- What it does: runs free at the root of a robot's flipper and carries the outer half of its rubber track.
- Datum: the flipper plate's outer face and the wheel's axis.
- It turns on two 6902 bearings (15 × 28 × 7), which lie at 3.3–10.3 and 13.3–20.3 mm on a fixed sleeve. The sleeve's flange is 28 mm across and 2.5 mm high. A 30 mm cap begins at 20.9.
- The track's smooth lane runs at 108 mm radius. Its teeth lie between 10 and 20 mm, 40 to a turn, 4.5 mm high, 7.6 mm wide at the foot and 6 at the crown.
- The wheel must keep the track from wandering sideways. On the plate's other side a drive wheel carries the inner half, and its shoulder stops the track from moving outward.
- Load 700 N radial, 93 rpm, in mud, water and grit.
- 400 a year. Low mass is wanted.

At 400 a year a mould pays, and glass-filled PA6 gives a light wheel that does not rust. Everything opens along the axis, with 0.6° draft on teeth and windows.

The wheel is 18 mm wide. Its outer 10 mm has forty gaps, 5 mm deep for the track's 4.5 mm teeth. The rest is a plain band at 108 mm radius: the lane runs on it, and its shoulder stops the track teeth from moving inward.

Walls are kept even so that the wheel cools without sinks. The rim is 3.8 mm under the gaps, the spokes are 3.8 mm, and the hub is hollowed into two 3 mm rings. The teeth are hollow too. Eight pairs of kinked spokes join hub and rim.

The bearing seats are bored after moulding to 27.94 mm for a press fit. The wheel must be conditioned in moist air before boring: PA6 swells in water, and 0.2% would widen a seat bored dry by 0.056 mm, nearly all of the 0.06 mm press. A 3 mm rib between them holds the wheel in both directions, and a recess clears the sleeve's flange.

The model, in FreeCAD:

```python
"""Idler wheel. z = 0 is its outer face, 19.5 mm from the flipper plate, and z runs toward the plate."""

import FreeCAD as App
import Part
from FreeCAD import Vector
from math import atan2, cos, degrees, pi, radians, sin, tan

GRIP = 0.03  # taken twice off the bearing's diameter, so that its seat grips
WHEEL_W, WHEEL_TEETH, TOOTH_ROW = 18, 40, 10
WHEEL_R = 108
WHEEL_ROOT = 103
WHEEL_RIM = 99.2
WHEEL_HUB = 27
SPOKE_PAIRS, SPOKE_W = 8, 3.8
SPOKE = ((20, 4.4), (80, 18.5), (100, 14))  # root, knee and end of one spoke
TIP_HUB = 17
DRAFT = 0.6
STAGGER = 0.25
WHEEL_BEARING, WHEEL_RIB, WHEEL_GAP = (15, 28, 7), 3, 1.5  # two 6902 with a rib between them, and the gap to the flipper plate
CAP_D = 30
SLEEVE_SHOULDER = 3.3
SLEEVE_TOP = SLEEVE_SHOULDER + 2 * WHEEL_BEARING[2] + WHEEL_RIB
WHEEL_SEAT, WHEEL_LIP = WHEEL_BEARING[1] - 2 * GRIP, WHEEL_W + WHEEL_GAP - SLEEVE_TOP + WHEEL_BEARING[2]
AXIS = Vector(0, 0, 1)


def polar(radius, angle):
    return radius * cos(radians(angle)), radius * sin(radians(angle))


def outline(corners, z):
    """A closed polygon as a wire at height z."""
    points = [Vector(x, y, z) for x, y in corners]
    return Part.makePolygon([*points, points[0]])


def inset(corners, distance):
    """The corners of a counterclockwise polygon after its sides have moved inward."""
    moved = []
    for a, b, c in zip([corners[-1], *corners], corners, [*corners[1:], corners[0]]):
        before, after = atan2(b[1] - a[1], b[0] - a[0]), atan2(c[1] - b[1], c[0] - b[0])
        angle, r = (before + after) / 2 + pi / 2, distance / cos((after - before) / 2)
        moved.append((b[0] + r * cos(angle), b[1] + r * sin(angle)))
    return moved


def turned(*corners):
    """A turned shape from the corners of its half section: (diameter, z)."""
    points = [Vector(d / 2, 0, z) for d, z in corners]
    return Part.Face(Part.makePolygon([*points, points[0]])).revolve(Vector(0, 0, 0), AXIS, 360)


def around(shape, count, start=0):
    """Copies of the shape, evenly spaced about the wheel's axis."""
    return [shape.rotated(Vector(0, 0, 0), AXIS, start + k * 360 / count) for k in range(count)]


def strip(points, width):
    """The corners of a rib of this width along a line of points."""
    ways = [atan2(b[1] - a[1], b[0] - a[0]) for a, b in zip(points, points[1:])]
    mitres = [((a + b) / 2 + pi / 2, width / 2 / cos((b - a) / 2)) for a, b in zip([ways[0], *ways], [*ways, ways[-1]])]
    left, right = ([(x + s * r * cos(a), y + s * r * sin(a)) for (x, y), (a, r) in zip(points, mitres)] for s in (1, -1))
    return right + left[::-1]


def drafted(r, length):
    return r - length * tan(radians(DRAFT))


def spoked_windows(spoke, width, hub, rim):
    """The windows between the kinked spokes, narrowing from the wheel's outer face."""
    spokes = []
    for side in (-1, 1):
        points = [(x, side * y) for x, y in spoke]
        wide = width + 2 * WHEEL_W * tan(radians(DRAFT))
        rib = Part.makeLoft([outline(strip(points, width), 0), outline(strip(points, wide), WHEEL_W)], True, True)
        spokes += around(rib, SPOKE_PAIRS)
    disc = Part.makeCone(rim, drafted(rim, WHEEL_W), WHEEL_W)
    core = Part.makeCone(hub, drafted(hub, -WHEEL_W), WHEEL_W)
    return disc.cut([core, *spokes])


def toothed_wheel(hub):
    """Rim and spokes: teeth from z = 0, then a plain band that guides the track."""
    step, tip = 360 / WHEEL_TEETH, WHEEL_R - 0.05
    tooth = [(WHEEL_ROOT, -4.6), (tip, -3.7), (tip, 3.7), (WHEEL_ROOT, 4.6)]
    corners = [polar(r, step * (k + 0.5 + STAGGER) + degrees(w / r)) for k in range(WHEEL_TEETH) for r, w in tooth]
    draft = TOOTH_ROW * tan(radians(DRAFT))
    teeth = Part.makeLoft([outline(inset(corners, draft), 0), outline(corners, TOOTH_ROW)], True, True)
    band = Part.makeCone(WHEEL_R, drafted(WHEEL_R, WHEEL_W - TOOTH_ROW), WHEEL_W - TOOTH_ROW, Vector(0, 0, TOOTH_ROW))
    wheel = teeth.fuse(band).removeSplitter()
    wheel = wheel.cut(spoked_windows(SPOKE, SPOKE_W, hub, WHEEL_RIM))
    wheel = wheel.cut(coring(WHEEL_RIM + 2.2, WHEEL_R - 2.2, WHEEL_W, TOOTH_ROW + 2.4))
    # hollows in the teeth
    middle = (WHEEL_RIM + WHEEL_R) / 2
    corners = [(middle - 1.8, -2), (middle + 1.8, -2), (middle + 1.8, 2), (middle - 1.8, 2)]
    hollow = Part.makeLoft([outline(inset(corners, draft), 2.4), outline(corners, TOOTH_ROW + 2.4)], True, True)
    return wheel.cut(around(hollow, WHEEL_TEETH, step * (0.5 + STAGGER)))


def coring(inner, outer, face, floor):
    """A ring-shaped hollow that keeps a moulded wall even."""
    return turned((2 * inner, face), (2 * outer, face), (2 * outer - 0.4, floor), (2 * inner + 0.4, floor))


def bearing_hub():
    """A bearing's seat in each face; the rib between them holds the wheel both ways."""
    rib, inner = WHEEL_LIP + WHEEL_RIB, WHEEL_LIP + WHEEL_RIB + WHEEL_BEARING[2]
    return turned((0, 0), (WHEEL_SEAT + 0.8, 0), (WHEEL_SEAT, 0.4), (WHEEL_SEAT, WHEEL_LIP), (24, WHEEL_LIP), (24, rib), (WHEEL_SEAT, rib), (WHEEL_SEAT, inner), (CAP_D - 0.4, inner + 0.8),
                  (CAP_D - 0.2, WHEEL_W), (0, WHEEL_W))


wheel = toothed_wheel(WHEEL_HUB)
wheel = wheel.cut(bearing_hub())
wheel = wheel.cut(coring(TIP_HUB, WHEEL_HUB - 3, WHEEL_W, 3))

result = wheel.removeSplitter()
Part.show(result)
```
